Hard water soon blocks the nozzles of a body jet. This part forms the nozzles, and staff should be able to rub them clean with a thumb. It also has to seal the water chamber behind the jet's metal face.

Measured from the inside of the face:
- Face: 0.6 mm thick, with 18 holes of 3.8 mm, 6 on a 10 mm radius and 12 on a 22 mm radius, evenly spaced and both starting on the same line.
- Inside diameter of the face 56.8 mm, with a 1.2 mm corner radius.
- The chamber's rim, from 50 to 56.8 mm across, stands 1.25 mm behind the face and clamps this part.
- Mixed water to 50 °C, about 1 bar in the chamber.
- 15,000 a year, as each column has three jets.

Scale breaks off a surface that bends, so nozzles and seal are one soft piece of pressed silicone.

The mat is 1.5 mm thick. Clamped in a 1.25 mm gap, its rim is squeezed by 17%, which seals without a separate ring. It is 54.4 mm across: it overlaps the chamber's rim by 2.2 mm all round, and ends where the face's corner radius begins, so it lies flat.

Eighteen teats, 3.6 mm thick, pass through the 3.8 mm holes and stand 1.2 mm proud, within reach of a thumb. Their tips are rounded by 0.9 mm, which helps them find the holes. Each waterway narrows from 2 mm at the back to 1 mm at the tip. The taper also lets the mould's pins draw out.

The part in FreeCAD (millimetres):

```python
"""Jet mat."""

from math import cos, radians, sin

import FreeCAD as App
import Part
from FreeCAD import Vector

MAT_T = 1.5
TEAT_D = 3.6
TEAT_PROUD = 1.2
NOZZLE_D = 1
JET_D = 58
JET_RINGS = [(10, 6), (22, 12)]
JET_SHEET = 0.6


def polar(r, angle):
    return Vector(r * cos(radians(angle)), r * sin(radians(angle)), 0)


def ring_spots(rings, start=0):
    return [polar(r, start + 360 * k / count) for r, count in rings for k in range(count)]


def teats(mat, spots, face):
    """Teats below a mat that lies on z = 0, through a face of that thickness."""
    tip = -face - TEAT_PROUD
    one = Part.makeCylinder(TEAT_D / 2, -tip, Vector(0, 0, tip))
    one = one.makeFillet(0.9, [e for e in one.Edges if e.CenterOfMass.z < tip + 0.01])
    way = Part.makeCone(NOZZLE_D / 2, NOZZLE_D, MAT_T - tip, Vector(0, 0, tip))
    return (
        mat
        .fuse([one.translated(spot) for spot in spots])
        .cut([way.translated(spot) for spot in spots])
        .removeSplitter()
    )


JET_NOZZLES = ring_spots(JET_RINGS)
JET_CUP_D = JET_D - 2 * JET_SHEET

mat = Part.makeCylinder((JET_CUP_D - 2.4) / 2, MAT_T)

result = teats(mat, JET_NOZZLES, JET_SHEET)
Part.show(result)
```
